- Keeps a steel dish basket off the enamel floor of a sink; four carry the basket.
- Datum: the sink's floor (z 0) and the foot's vertical axis, in mm.
- It mounts on a 2.5 mm wire that dips in a vertical U. The U's lowest centre-line point is at z 4.5, with a bottom radius of 3.75. Its legs rise at 88 degrees to a straight wire centred at z 17, through 5 mm shoulders.
- Cross wires 2.5 thick run 10.85 to each side of the axis, undersides at z 13.5.
- At least 3 mm must stay between steel and enamel.
- Load: 27 N down on average, 54 N if the basket rocks, plus sideways drag.
- It must go on by hand, without tools, and resist a 15 N pull when soapy.
- Detergent and dishwasher at 75 °C; near food.
- 80,000 a year.

Soap takes away friction, so the foot has to hold by shape. The wire's U drops through a slit 1 mm wide into a 2 mm channel of its own form, and the two jaws close again into the eye of the U. A V across the top, 4 mm wide, leads the wire in.

Below the V, up to 10.5 mm, the rubber is a closed ring round both legs. It keeps the jaws shut and the foot upright. Under the wire 3.25 mm of rubber remains.

Food-grade EPDM stands hot water and detergent. At 80 Shore A it is stiff enough to grip and still spreads by hand when wet. The soapy pull-off force is estimated at 15 to 18 N and must be tested.

The body is a domed cone, just under 17 mm at its widest, about 8 mm at the top and 13.5 mm high. It is wide below against tipping and clears the cross wires. It is compression moulded and parted at its widest line, just above the rounded sole edge. The jaws stretch off the core that forms the channel.

The part in CadQuery (millimetres):

```python
"""Foot. A rubber cone whose two jaws close through the eye of a dip."""

from math import cos, radians, sin, tan
import cadquery as cq

WIRE_D = 2.5
FLOOR_Z = 17
PITCH = 21.7
DIP_DEPTH, DIP_ANGLE, DIP_R = 12.5, 88, 1.5 * WIRE_D      # a U that reaches deep into the foot and keeps it upright
SHOULDER_R = 2 * WIRE_D
FOOT_D, FOOT_TOP_D, FOOT_H = 17, 8, 13.5
FOOT_FLANK_R, FOOT_SOLE_R, FOOT_TOP_R = 24, 1.5, 0.5
CHANNEL_D = WIRE_D - 0.5      # grips the wire
SLIT_W = 1                    # the mould's blade leaves this much between the jaws
MOUTH_W, MOUTH_ANGLE, MOUTH_R = 4, 30, 0.5      # a V across the top leads the dip between the jaws

# a U whose rounded bottom lies DIP_DEPTH under the basket's floor, which is the straight wire's centre line at FLOOR_Z
angle = radians(DIP_ANGLE)
apex = DIP_DEPTH + DIP_R * (1 / cos(angle) - 1)
half = apex / tan(angle)
bend_y, bend_z = DIP_R * sin(angle), DIP_R * (1 - cos(angle)) - DIP_DEPTH      # where the rounded bottom begins
shoulder = SHOULDER_R * tan(angle / 2)      # from the corner to either end of its bend
shoulder_y, shoulder_z = half - shoulder * cos(angle), -shoulder * sin(angle)

# centre line of the wire
path = (
    cq.Workplane("YZ", origin=(0, 0, FLOOR_Z))
    .moveTo(-PITCH / 2, 0)
    .lineTo(-half - shoulder, 0)
    .radiusArc((-shoulder_y, shoulder_z), SHOULDER_R)
    .lineTo(-bend_y, bend_z)
    .radiusArc((bend_y, bend_z), -DIP_R)
    .lineTo(shoulder_y, shoulder_z)
    .radiusArc((half + shoulder, 0), SHOULDER_R)
    .lineTo(PITCH / 2, 0)
)
channel = (
    cq.Workplane("XZ", origin=(0, -PITCH / 2, FLOOR_Z))
    .circle(CHANNEL_D / 2)
    .sweep(path)
)

outline = (
    cq.Workplane("XY")
    .lineTo(FOOT_D / 2, 0)
    .radiusArc((FOOT_TOP_D / 2, FOOT_H), -FOOT_FLANK_R)
    .lineTo(0, FOOT_H)
    .close()
)
section = (
    cq.Sketch()
    .face(outline.val())
    .vertices(cq.NearestToPointSelector((FOOT_D / 2, 0, 0)))
    .fillet(FOOT_SOLE_R)
    .reset()
    .vertices(cq.NearestToPointSelector((FOOT_TOP_D / 2, FOOT_H, 0)))
    .fillet(FOOT_TOP_R)
    .reset()
)

slit = (
    cq.Workplane("YZ", origin=(0, 0, FLOOR_Z))
    .moveTo(-half, 0)
    .lineTo(-bend_y, bend_z)
    .radiusArc((bend_y, bend_z), -DIP_R)
    .lineTo(half, 0)
    .close()
    .extrude(SLIT_W / 2, both=True)
)

mouth_section = (
    cq.Sketch()
    .polygon([
        (MOUTH_W / 2, FOOT_H),
        (-MOUTH_W / 2, FOOT_H),
        (0, FOOT_H - MOUTH_W / 2 / tan(radians(MOUTH_ANGLE))),
        (MOUTH_W / 2, FOOT_H),
    ])
    .vertices("<Y")
    .fillet(MOUTH_R)
    .reset()
)
mouth = cq.Workplane("XZ").placeSketch(mouth_section).extrude(FOOT_D / 2, both=True)

foot = (
    cq.Workplane("XZ")
    .placeSketch(section)
    .revolve(360, (0, 0, 0), (0, 1, 0))
    .cut(slit)
    .cut(mouth)
    .cut(channel)
)

result = foot
```
